Flat motor leads loop round a swivel that turns ±140°, and they need a smooth floor to slide on. Design that floor; 240 a year. Taking the swivel axis as datum, it stands on four M6 spacers at (±140, ±140) mm. A guide with a 146 mm flange turns in its middle, flush with it. A fence of 148 mm inner radius and 20 mm height is welded on top, open from about 185° to 230°, where the leads leave. A clamp for the leads is held by two M4 screws at 225°, at radii of 124 and 155 mm. Rubber springs 50 mm across stand at (±110, ±185) mm. Below turn a gear of 244 mm outside diameter and, 160 mm from the axis towards −x, a pinion of 84 mm, both of which should be kept clean. The load is only the leads' weight, in damp garage air.

Since the leads weigh little, the tray needs smoothness more than strength. A flat 2 mm aluminium sheet, laser-cut and then brushed on faces and edges, gives the leads nothing to chafe on and needs no paint that could wear off.

The body is 304 mm square. That carries the fence, whose outside radius is 150 mm, and stays 8 mm clear of the rubber springs. On one side a tapered tongue runs out to 204 mm, just past the pinion's rim at 202, so the tray also roofs the gears.

The middle hole is 149 mm, which leaves 1.5 mm round the turning flange: room to turn, but too narrow for a lead on edge to drop in. Four 6.6 mm holes take the spacers' screws. Two 5.4 mm holes take clinch nuts, because 2 mm of aluminium is too thin for a useful M4 thread.

CAD program (CadQuery, mm):

```python
"""Lead tray. The floor on which the leads slide. It stands on four spacers and roofs the swivel's gears."""

import cadquery as cq

SHEET = 2
MOTOR_RIBBON = 5.5
ENCODER_RIBBON = 3
MAST_D = 146
TRAY_POSTS = [(x, y) for x in (-140, 140) for y in (-140, 140)]
TRAY_HALF = 152
CLINCH_D = 5.4
STACK = 2 * (MOTOR_RIBBON + ENCODER_RIBBON)
FENCE_R = 148
EXIT_ANGLE = 225
GRIP_PITCH = 31
DISC_MODULE = 2
DISC_TEETH = 120
SENSE_TEETH = 40
ENCODER_X = -DISC_MODULE * (DISC_TEETH + SENSE_TEETH) / 2
CLEAR = {3: 3.4, 4: 4.5, 5: 5.5, 6: 6.6, 8: 9, 10: 11, 12: 13.5}


def both_sides(points):
    """Half an outline on +y, completed by its mirror image."""
    return [*points, *((x, -y) for x, y in reversed(points) if y)]


result = (
    cq.Workplane("XY")
    .polyline(both_sides([(TRAY_HALF, TRAY_HALF), (-TRAY_HALF, TRAY_HALF), (-TRAY_HALF, 90), (ENCODER_X - 44, 38)]))
    .close()
    .extrude(SHEET)
    .edges("|Z")
    .fillet(12)
    .faces(">Z")
    .workplane(origin=(0, 0, SHEET))
    .hole(MAST_D + 3)
    .pushPoints(TRAY_POSTS)
    .hole(CLEAR[6])
    .transformed(rotate=(0, 0, EXIT_ANGLE))
    .center(FENCE_R - STACK / 2, 0)
    .rarray(GRIP_PITCH, 1, 2, 1)
    .hole(CLINCH_D)
)
```
